The clamp of a hand plane is closed by a small cam lever that turns in the forked end of an iron cap. This part is the cam's pivot.

The fork's cheeks are 8.3 mm apart inside and 22.3 mm over the outside. They are 8 mm deep, with the pivot axis midway. The cam between them is 8 mm wide, and turns through about 118° each time the cutter is taken out. Holes in both will be made to suit.

The cam pushes the pivot away from the cutter with up to 345 N as it passes its high point. Nothing may stick out of the cheeks, where fingers grip, and the pivot must not work loose over years of use. 8,000 a year.

A solid 3 mm steel pin is enough. With the load spread between the cheeks, the bending moment is 345 × 8.3/8 = 358 N mm, which gives 135 MPa on a 3 mm section. Shear on the two sections is 345/(2 × 7.07) = 24 MPa. The small diameter also leaves 2.5 mm of iron above and below the hole in the 8 mm cheeks.

To hold it without a head or a thread, I peen both ends into countersinks 4 mm across. The finished pin is 22.3 mm long and ends flush with the cheeks, so there is nothing to catch a finger or to unscrew.

It is cut from cold-heading steel wire, which is soft enough to spread under the hammer without cracking. The pin stays fixed in the cheeks, and the cam turns on it.

The model, in FreeCAD:

```python
"""Cam pin."""

import FreeCAD as App
import Part
from FreeCAD import Vector

PIN_D = 3
PIN_SINK = 4
CAM_PIN_L = 22.3


def turned(profile):
    """A round piece about z, from the (r, z) corners of its outline."""
    outline = [(0, profile[0][1]), *profile, (0, profile[-1][1])]
    points = [Vector(r, 0, z) for r, z in outline]
    face = Part.Face(Part.makePolygon(points + [points[0]]))
    return face.revolve(Vector(0, 0, 0), Vector(0, 0, 1), 360)


length = CAM_PIN_L

sink = (PIN_SINK - PIN_D) / 2

result = turned([(PIN_SINK / 2, 0), (PIN_D / 2, sink), (PIN_D / 2, length - sink), (PIN_SINK / 2, length)])
Part.show(result)
```
